The slide shakes the upper weld plate of a strapping tool. It hangs in a swinging arm. Datum: middle of the weld, at the plate's back; x runs toward the drive, z up.
- Load: up to 950 N downward, through a flat roller cage, 30 x 23 x 2 mm, under the arm's roof at z = 9. The roof ends at x = 27; past that the arm is open above. The stroke is 1.6 mm at 250 Hz; the cage must not wander out.
- Arm channel: 24.2 mm wide. Two strips close it from below, tops at z = 3.5, 19 mm apart.
- Weld plate: 33 mm along x, 24 mm wide, held by a central M4 screw. Its back has a cross groove at x = 8 to 13, 1.5 mm deep.
- Rod: its eye, 12 mm across and 8 mm wide over the bush, turns on a 5.98 mm pin at x = 60, z = 7, pressed into the slide.
- Melted plastic dust is about.
- 1,000 a year.

Pressure and shaking meet in this part, so each gets its own surface. The rollers run on a flat track at z = 7, between two raised ends 31 mm apart. The cage rolls only half of the stroke, 0.8 mm, and has 1 mm of play there, so it can't creep out.

Ledges, 24 mm wide, lie 0.2 mm above the strips, which hold the slide up when the arm lifts. The stem below them is 18 mm wide and passes between the strips with 0.5 mm on each side.

A rib, 5 mm wide and 1.3 mm high, fits the plate's groove and carries the shaking, so the M4 screw only clamps. At the far end a fork with an 8.3 mm slot takes the rod's eye, and its 5.96 mm bore grips the pin.

I mill it from 16MnCr5. The track is case-hardened, as rollers would dent soft steel; then track and bore are ground.

CAD program (FreeCAD, mm):

```python
"""Slide. x and y start at the middle of the weld, z starts 21 mm below the weld plate's back."""

import FreeCAD as App
import Part
from FreeCAD import Vector

PRESS = 0.02
BUSH_PIN_D = 5.98  # 6 f7, as wrapped bushes in an H7 seat need
NIP = 12
STRAP_X, CHANNEL = 30, 33  # for 32 mm strap
WELD_GAP = 5
ARM_PIVOT = (90, 28)
UPPER_Z = NIP + WELD_GAP
SLIDE_Z = UPPER_Z + 4
STRIP_Z = 24.5
TRACK_Z = 28
ARM_TOP = 35
SLIDE_HALF, STEM_HALF, ROD_PIN = 12, 9, ARM_PIVOT  # on the arm's axis, so that pressing leaves the stroke where it is
DRIVE_RIB = (8, 13, 1.5)


def block(x0, x1, y_half, z0, z1):
    """A box from x0 to x1 and z0 to z1, centred across Y."""
    return Part.makeBox(x1 - x0, 2 * y_half, z1 - z0, Vector(x0, -y_half, z0))


pin, half = (ROD_PIN[0] - STRAP_X, ROD_PIN[1]), CHANNEL / 2

fork_slot = block(pin[0] - 9, pin[0] + 15, 4.15, SLIDE_Z, ARM_TOP)
fork_slot = fork_slot.makeFillet(3.5, [e for e in fork_slot.Edges if e.BoundBox.ZLength > 1])
pin_hole = Part.makeCylinder(
    (BUSH_PIN_D - PRESS) / 2, 2 * STEM_HALF, Vector(pin[0], -STEM_HALF, pin[1]), Vector(0, 1, 0)
)
centre_hole = Part.makeCylinder(4 / 2, TRACK_Z - SLIDE_Z, Vector(0, 0, SLIDE_Z))

result = (
    block(-half - 1, half + 6, SLIDE_HALF, STRIP_Z + 0.2, TRACK_Z + 1)
    .fuse(block(-half - 1, pin[0] + 6, STEM_HALF, SLIDE_Z, TRACK_Z + 1))
    .fuse(block(pin[0] - 6, pin[0] + 6, STEM_HALF, SLIDE_Z, pin[1] + 5.5))
    .fuse(block(*DRIVE_RIB[:2], STEM_HALF, SLIDE_Z - DRIVE_RIB[2] + 0.2, SLIDE_Z))
    .removeSplitter()
    .cut(block(1 - half, half - 1, SLIDE_HALF, TRACK_Z, TRACK_Z + 1))
    .cut(fork_slot)
    .cut(pin_hole)
    .cut(centre_hole)
    .removeSplitter()
)
Part.show(result)
```
